- The fixed iron of a three-phase induction motor: 4.5 kW, two poles, 380 V at 300 Hz.
- Carries a winding of 64 turns a phase, each turn 1.6 mm² of copper in thin wires that are fed in from the bore.
- Sits in an aluminium housing with an 80 mm bore, its front end against a shoulder. It must not turn under 2.4 N·m or creep when the housing is hot.
- An M5 screw with a 3.5 mm dog point comes through the housing wall, 58 mm behind that front end, and may enter the core by 2 mm.
- Inside it, on the same axis, turns a rotor 39.3 mm across with 116 mm of iron.
- Yearly need: 3,000.

At 300 Hz solid iron would overheat, so the core is stacked from 0.35 mm M270-35A sheet, stamped and interlocked, 116 mm long to match the rotor. The bore is 40 mm, for an air gap of 0.35 mm.

There are 24 slots, 8 a phase, with 16 conductors in each. That is 26 mm² of copper in a slot of about 59 mm², or 44%, which loose wires can fill. The teeth are parallel and 2 mm wide, so the flux is even along them. A two-pole yoke carries half a pole's flux: 12 × 2 × (2/π) / 2 = 7.6 mm, and it has 7.55 mm. The slot mouths are 1.8 mm wide, enough to feed the wires through.

The outside is 80.1 mm, 0.1 mm tight. Steel and aluminium warming together would lose that grip after about 114 K. A 3.6 mm dimple, 2 mm deep, takes the dog point as the second hold.

The part in CadQuery (millimetres):

```python
"""Stator core."""

from math import cos, radians, tan
import cadquery as cq

STATOR_D = 80
CORE_X = 30.5
CORE_L = 116
STATOR_BORE = 40
STATOR_SHRINK = 0.1
DIMPLE_X, DIMPLE_D, DIMPLE_DEPTH = CORE_X + CORE_L / 2, 3.6, 2  # its drill passes the core of the M5 thread
SLOTS, TOOTH, SLOT_MOUTH, SLOT_TOP, SLOT_FLOOR, SLOT_R = 24, 2, 1.8, 20.6, 32.5, 0.8


def between_teeth(count, tooth, inner, outer):
    """The corners of a slot between parallel teeth."""
    half = radians(180 / count)
    side = [(x, x * tan(half) - tooth / 2 / cos(half)) for x in (outer, inner)]
    return side + [(x, -y) for x, y in side[::-1]]


def slot_section(start, inset=0):
    """A stator slot, from the radius start to its floor."""
    corners = between_teeth(SLOTS, TOOTH + 2 * inset, start, SLOT_FLOOR - inset)
    return (
        cq.Sketch()
        .polygon(corners + corners[:1])
        .vertices(">X")
        .fillet(SLOT_R - inset)
        .reset()
    )


stock = 0

mouth = (
    cq.Workplane("XY", origin=(STATOR_BORE / 2, 0, 0))
    .rect(2 * SLOT_MOUTH, SLOT_MOUTH)
    .extrude(CORE_L)
)
slot = cq.Workplane("XY").placeSketch(slot_section(SLOT_TOP)).extrude(CORE_L).union(mouth).val()

core = (
    cq.Workplane("XY")
    .circle((STATOR_D + STATOR_SHRINK) / 2 + stock)
    .circle(STATOR_BORE / 2 - stock)
    .extrude(CORE_L)
    .polarArray(0, 0, 360, SLOTS)
    .eachpoint(lambda loc: slot.moved(loc), combine="cut")
)
if not stock:
    dimple = (
        cq.Workplane("YZ", origin=(STATOR_D / 2 - DIMPLE_DEPTH, 0, DIMPLE_X - CORE_X))
        .circle(DIMPLE_D / 2)
        .extrude(2 * DIMPLE_DEPTH)
    )
    core = core.cut(dimple)

result = core
```
